Struts brace the landing legs of a drone against each other and against its cargo bay. This part joins a strut to a leg, at any height along it.

- Leg: plain aluminium tube, 20 mm outside diameter, not to be drilled.
- Strut: ends in a fork with an 8.2 mm slot and an M3 cross bolt, 25 mm from the leg's axis. The fork's tips come to 19.5 mm from that axis, and the slot leaves room out to 34 mm.
- Hard landing: 1.0 kN across the leg, along the strut, and 0.6 kN along the leg.
- It is set in place by hand while the drone stands level, then fixed.
- 2,400 a year.

With no hole allowed in the leg, the ring has to hold by friction and must be loose until it is set. I make it a split clamp: a 25 mm ring round the 20 mm tube, with a lug 8 mm thick that enters the fork.

Its outline is the same all along, so it is extruded in 6061-T6 and sawn into 22 mm lengths. Only the lug's slit and two holes remain for the mill.

The 1.2 mm slit runs through the whole lug. An M3 screw 15.5 mm from the axis closes it, threaded in the far half. At 1.5 kN of pull the friction is about 2π × 0.15 × 1.5 = 1.4 kN, over twice the 0.6 needed. The screw's head fits between the ring and the fork's tips.

The strut's bolt passes a 3.2 mm hole at 25 mm. It carries both landing loads at once, √(1.0² + 0.6²) = 1.17 kN. In double shear through its thread it sees 1.17 kN / 10 mm², about 117 MPa, well within a steel screw's strength. The lug ends at 30 mm, clear of the slot's end.

The model, in build123d:

```python
"""Leg ring."""

from build123d import *

UP = (Align.CENTER, Align.CENTER, Align.MIN)
LEG_D = 20
RING_L, RING_OD, RING_LUG, RING_BOLT, RING_SLIT, RING_SCREW = 22, 25, (8, 30), 25, 1.2, 15.5


def leg_ring_section():
    """The extrusion: a ring with a lug toward +x."""
    with BuildSketch() as section:
        Circle(RING_OD / 2)
        Rectangle(RING_LUG[1], RING_LUG[0], align=(Align.MIN, Align.CENTER))
        Circle(LEG_D / 2, mode=Mode.SUBTRACT)
    return section.sketch


with BuildPart() as ring:
    extrude(leg_ring_section(), amount=RING_L / 2, both=True)
    Box(RING_LUG[1], RING_SLIT, RING_L, align=(Align.MIN, Align.CENTER, Align.CENTER), mode=Mode.SUBTRACT)
    with Locations((RING_BOLT, 0, 0)):
        Cylinder(1.6, RING_OD, rotation=(90, 0, 0), mode=Mode.SUBTRACT)
    with Locations((RING_SCREW, 0, 0)):
        Cylinder(1.5, RING_OD, rotation=(90, 0, 0), mode=Mode.SUBTRACT)
        Cylinder(1.6, RING_OD, rotation=(90, 0, 0), align=UP, mode=Mode.SUBTRACT)

result = ring.part
```
